- It keeps an easel's tray on its mast, on the right-hand side seen from behind, and lets it slide up and down.
- Datum: the mast's centre line, and the back plane of the tray's plate, which is 1 mm in front of the mast when locked.
- The mast is T-shaped: a flange 58 mm wide and 12 mm thick in front, and a stem 36 mm wide behind. Rails cross 29 mm behind the datum plane.
- Three 4 × 60 mm screws come from the front through 40 mm of wood, 38.5 mm from the centre line and 35, 85 and 205 mm below the tray's top.
- A loose pad in the plate ends 36 mm from the centre line and must not fall out backwards.
- Locking pulls the guide forward against the flange with 625 N.
- The tray's block ends 235 mm down and 46.5 mm from the centre.
- Wood moisture varies by 7 points.
- 300 a year of this hand.

A strip with one open rebate does the whole job, so it is routed in ash with the grain along its 235 mm.

The hook starts 18.5 mm from the centre line, 0.5 mm off the stem. Made at mid-range moisture, half the stem and the hook grow (18 + 20) × 0.003 × 3.5 = 0.4 mm, so it still slides. The rebate is 12 mm wide, which leaves 1.5 mm beside the flange, and 13 mm deep, so that the hook bears on the flange's back when locked.

The hook is 13 mm thick. Loaded at its tip and counted over only 100 mm of length, it sees 625 × 12 / (100 × 13² / 6) = 2.7 MPa. The total depth of 26 mm passes the rails with 3 mm locked and 2 mm slack.

The full-depth part begins at 30.5 mm and covers the pad's end by 5.5 mm. The pilots are 2.8 mm wide and 21.8 mm deep, short of the back face. The upper rear end is bevelled, and the outer rear edge is rounded.

The model, in FreeCAD:

```python
"""Right tray guide.

X runs outward from the hook's tip, 18.5 mm from the mast's centre line.
Y = 0 is the back plane of the tray's plate, Z = 0 the tray's top.
"""

import FreeCAD as App
import Part
from FreeCAD import Vector

EASE_R = 2  # outer back edge; the others are sanded, and drawn sharp
END_GAP = 1
TRAY_SCREW = (4, 60)
PILOT_D = {3: 2, 3.5: 2.5, 4: 2.8, 5: 3.5, 6: 4.5}
SUNK = 0.8  # heads lie under the face
MAST_W = 58
STEM_W = 36
FLANGE_T = 12
GUIDE_W = 28
TRAY_GUIDE_L = 235
BEVEL_L = 14
GUIDE_T, BEVEL_T = 26, 11
SWELL_ROOM = 1  # more at each edge of the flange, which swells most
FLANGE_PLAY = 1  # across the flange; each lock takes it up
TRAY_GUIDE_SCREWS = (-35, -85, -205)  # from the guide's top
HOOK_W = (MAST_W - STEM_W) / 2
GUIDE_REBATE = HOOK_W + SWELL_ROOM
GUIDE_PILOT_X = (GUIDE_REBATE + GUIDE_W) / 2
BLOCK_T = 40


def pilot(screw, through):
    """Diameter and depth of the pilot hole for a screw that first passes through so much wood."""
    return PILOT_D[screw[0]], screw[1] + SUNK + END_GAP - through


length = TRAY_GUIDE_L
heights = TRAY_GUIDE_SCREWS
pilot_d, pilot_depth = pilot(TRAY_SCREW, BLOCK_T)

# Side profile, bevelled at the top of the rear face
profile = Part.makePolygon([
    Vector(0, 0, 0),
    Vector(0, 0, -length),
    Vector(0, -GUIDE_T, -length),
    Vector(0, -GUIDE_T, -BEVEL_L),
    Vector(0, -GUIDE_T + BEVEL_T, 0),
    Vector(0, 0, 0),
])
strip = Part.Face(profile).extrude(Vector(GUIDE_W, 0, 0))

# Rebate for the flange
rebate_t = FLANGE_T + FLANGE_PLAY
rebate = Part.makeBox(GUIDE_REBATE, rebate_t, length, Vector(0, -rebate_t, -length))
strip = strip.cut(rebate)

outer_back_edges = [
    edge for edge in strip.Edges
    if all(abs(v.X - GUIDE_W) < 1e-6 and abs(v.Y + GUIDE_T) < 1e-6 for v in edge.Vertexes)
]
strip = strip.makeFillet(EASE_R, outer_back_edges)

# Pilot holes, from the front face toward the rear
pilot_holes = [
    Part.makeCylinder(pilot_d / 2, pilot_depth, Vector(GUIDE_PILOT_X, 0, z), Vector(0, -1, 0))
    for z in heights
]

result = strip.cut(pilot_holes)
Part.show(result)
```
